- 200,000 a year; two on each bicycle chain tool.
- Covers the end of a steel handle bar where the hand pushes, and keeps the bar from sliding out of the screw head.
- Datum: the end face of the bar, on its axis. The bar is 6 mm across with a 0.5 mm end chamfer. It has a groove 5.2 mm across and 2.2 mm wide, starting 2.5 mm from the end.
- The screw head is 11.2 mm across; its bar hole opens to 8.4 mm. The cap must stop against it.
- Room: 5.8 mm from the bar's axis to the tool's boss when the screw is fully in.
- The hand pushes sideways with up to 200 N. Grease and oil are usual.
- Fitted by pushing on, without glue or tools, and must stay on.

The cap has to stretch over the bar, grip it and stand up to oil, so it is injection moulded in TPU.

Its bore is 5.7 mm on a 6 mm bar, a light squeeze along 6 mm. A ring inside narrows to 5.2 mm and snaps into the groove. The ring slopes toward the mouth, so the bar enters easily, and is square on the other side, so it resists pulling off. It stands only 0.25 mm proud a side, about 10% stretch, so the moulding strips off its core pin.

The bore flares to 8 mm as a lead-in; the 10 mm lip round it, flat out to 9 mm, is wider than the head's 8.4 mm opening, so the cap stops there.

The outside widens from 10.4 to 11.2 mm, which gives draft, and ends in an 11.5 mm rim where the mould parts. That stays inside the 5.8 mm radius. The closed end's edge is rounded for the palm.

CAD program (CadQuery, mm):

```python
"""Cap, along z from its mouth to its closed end; the end face of the bar lies at z = 10."""

import cadquery as cq

BAR_D = 6
GROOVE_D = 5.2
GROOVE_W = 2.2
GROOVE_AT = 2.5
CAP_L, CAP_FOOT_D, CAP_TOP_D, CAP_ENTRY_D = 12.5, 10.4, 11.2, 8
CAP_LIP_D, CAP_LIP_L, CAP_LIP_R = 10, 1.2, 0.5
CAP_RIM_D, CAP_RIM_L, CAP_RIM_R = 11.5, 2, 1.3
CAP_BORE, CAP_DEPTH, CAP_SEAT_L = BAR_D - 0.3, 10, 6
BEAD_PLAY, BEAD_LAND = 0.2, 0.8  # a ring in the bore that snaps into the groove

r, bead_z, rim_z = CAP_BORE / 2, CAP_DEPTH - GROOVE_AT - BEAD_PLAY, CAP_L - CAP_RIM_L
profile = [
    (0, CAP_DEPTH), (r, CAP_DEPTH), (r, bead_z), (GROOVE_D / 2, bead_z), (GROOVE_D / 2, bead_z - BEAD_LAND),
    (r, bead_z - GROOVE_W + 2 * BEAD_PLAY), (r, CAP_DEPTH - CAP_SEAT_L), (CAP_ENTRY_D / 2, 0),
    (CAP_LIP_D / 2, 0), (CAP_LIP_D / 2, CAP_LIP_L), (CAP_FOOT_D / 2, CAP_LIP_L),
    (CAP_TOP_D / 2, rim_z), (CAP_RIM_D / 2, rim_z), (CAP_RIM_D / 2, CAP_L), (0, CAP_L),
]

cap = (
    cq.Workplane("XZ")
    .polyline(profile)
    .close()
    .revolve(360, (0, 0, 0), (0, 1, 0))
    .faces(">Z").edges().fillet(CAP_RIM_R)
    .faces("<Z").edges(cq.selectors.RadiusNthSelector(-1)).fillet(CAP_LIP_R)
)

result = cap
```
